- Top of the rotating bell of a small drone motor: it joins magnet ring, shaft and propeller.
- Heights from the motor's mounting face.
- Steel ring: 14 mm outside, 13.0 mm inside, top at z = 10.9.
- Twelve magnets inside the ring, 2.45 mm wide, evenly spaced, upper ends at z = 8.6. They are glued in after this part is fitted and need locating.
- Stator: 11 mm across up to z = 8.6; windings up to z = 9.4.
- Shaft: 2.01 mm collar from z = 10.5 to 12.3, above a 2.6 mm shoulder.
- Propeller: seats at z = 12.5 on a 9 mm hub. Two M2 screws, 5 mm apart, reach down to z = 10.5.
- 23 mN·m and 2.3 N, up to 37,000 rpm. The windings need cooling air.
- We need 20,000 a year.

Three things must run true to each other here: ring, shaft and propeller. The spigot and the shaft seat are therefore cut in one chucking, in 7075-T6 for good threads and low weight. The crown is turned next, then the spokes and notches are milled, the propeller holes tapped and the part anodised.

The spigot is 13.03 mm, a 0.03 mm press in the ring, with a lead-in. Its 11.6 mm recess clears the stator by 0.3 mm all round. Twelve notches in its lower edge, 2.5 mm wide and 0.5 mm deep, space the magnets and stop them at z = 8.6, so no separate jig is needed.

Three spokes 3 mm wide join an 8.4 mm hub to the rim and rest on the ring's top. The openings between them let air through to the windings. The hub is 2.0 mm thick, which gives the propeller screws five turns of thread and ends flush with their tips, 1.1 mm above the windings.

CAD program (build123d, mm):

```python
"""Bell cap."""

import functools
import math
from build123d import *

SIDES = (1, -1)
LEAD_IN, LEAD_IN_FLARE = 0.3, 0.1  # length and radial opening of the lead-in to a press fit
M2 = 2.0
BELL_D = 14.0
RING_ID = 13.0
RING_TOP = 10.9
BELL_TOP = 12.5
STATOR_H = 5.0
STATOR_Z = 3.6
POLES = 12
MAGNET_NOTCH_W, MAGNET_NOTCH_DEPTH, MAGNET_TOP = 2.5, 0.5, STATOR_Z + STATOR_H  # notches in the cap space the magnets
COLLAR_HOLE = 2.0
CAP_Z, CAP_ROOF, CAP_RECESS_D, CAP_SPIGOT_D, CAP_RIM_TOP = MAGNET_TOP - MAGNET_NOTCH_DEPTH, 10.5, 11.6, RING_ID + 0.03, 11.9
CAP_HUB_R, CAP_FLAT_R, CAP_WINDOW_FLOOR, SPOKES, SPOKE_W, SPOKE_ANGLE, SPOKE_BLEND = 4.2, 4.5, 10.4, 3, 3.0, 30.0, 1.6
PROP_SCREW_PITCH = 5.0


def revolved(profile):
    """The solid that a profile of (radius, z) sweeps about Z."""
    return Solid.revolve(Face(Wire.make_polygon([(r, 0, z) for r, z in profile])), 360, Axis.Z)


def paired(x, y):
    return [(side * x, y) for side in SIDES]


PROP_HOLES = paired(PROP_SCREW_PITCH / 2, 0)


@functools.cache
def spoke_outline():
    with BuildSketch() as star:
        Circle(CAP_HUB_R)
        with PolarLocations(BELL_D * 0.35, SPOKES, SPOKE_ANGLE):
            Rectangle(BELL_D * 0.7, SPOKE_W)
        fillet([v for v in star.vertices() if math.hypot(v.X, v.Y) < BELL_D / 2 and abs(v.Y) > 1e-3], SPOKE_BLEND)
    return star.sketch


CAP_PROFILE = [(CAP_SPIGOT_D / 2 - LEAD_IN_FLARE, CAP_Z), (CAP_SPIGOT_D / 2, CAP_Z + LEAD_IN), (CAP_SPIGOT_D / 2, RING_TOP), (BELL_D / 2, RING_TOP), (BELL_D / 2, CAP_RIM_TOP), (CAP_FLAT_R, BELL_TOP)]

with BuildPart() as cap:
    add(revolved([(0, CAP_ROOF), (CAP_RECESS_D / 2, CAP_ROOF), (CAP_RECESS_D / 2, CAP_Z), *CAP_PROFILE, (0, BELL_TOP)]))
    with BuildSketch(Plane.XY.offset(CAP_WINDOW_FLOOR)):
        Circle(BELL_D / 2 + 1)
        add(spoke_outline(), mode=Mode.SUBTRACT)
    extrude(amount=BELL_TOP, mode=Mode.SUBTRACT)
    with BuildSketch(Plane.XY.offset(CAP_Z)):
        with PolarLocations(RING_ID / 2, POLES):
            Rectangle(MAGNET_NOTCH_W, MAGNET_NOTCH_W)
    extrude(amount=MAGNET_NOTCH_DEPTH, mode=Mode.SUBTRACT)
    Hole(COLLAR_HOLE / 2)
    with Locations(PROP_HOLES):
        Hole(M2 / 2)

result = cap.part
```
